Two flat decks of a small drone must be held 30 mm apart at seven points, 700 pieces a year. At each point an M3 screw enters from above by 4.4 mm and another from below by 5.6 mm, both on one axis; at the two tightest points the face of an upright panel passes 3 mm from that axis, and at four others a duct wall passes at 3.6 mm. A hand leaning on the upper deck brings 70 N, which one piece should bear alone, and the assembler has only fingers to stop it turning while the first screw is driven.

With 3 mm from the axis to the panel, a 5 mm round bar fits and leaves 0.5 mm; beside a duct it leaves 1.1 mm. I turn it from 6061-T6 aluminium to 30 mm long and anodise it. A knurl along its length gives the fingers their grip, where a hexagon would take more room across its corners.

Each end is drilled 10 mm deep and tapped M3 for 7 mm. The longer screw enters 5.6 mm, so neither bottoms before it clamps, and the tap has room to run out. The middle 10 mm stays solid.

Round the thread the wall is 1 mm. Even if one piece takes the whole 70 N, the 12.6 mm² there sees under 6 MPa. A 0.3 mm chamfer keeps burrs off the painted decks.

CAD program (FreeCAD, mm):

```python
"""Standoff. Knurled over its length, tapped M3 from both ends."""

import FreeCAD as App
import Part
from FreeCAD import Vector

PLATE_GAP = 30
POST_D = 5
POST_THREAD = 7
POST_DRILL = 10
POST_CHAMFER = 0.3
M3 = 3
M3_CORE = 2.5

post = Part.makeCylinder(POST_D / 2, PLATE_GAP)
post = post.makeChamfer(POST_CHAMFER, [e for e in post.Edges if isinstance(e.Curve, Part.Circle)])
for z, inward in ((PLATE_GAP, Vector(0, 0, -1)), (0, Vector(0, 0, 1))):
    end = Vector(0, 0, z)
    post = post.cut(Part.makeCylinder(M3 / 2, POST_THREAD, end, inward))
    post = post.cut(Part.makeCylinder(M3_CORE / 2, POST_DRILL, end, inward))

result = post
Part.show(result)
```
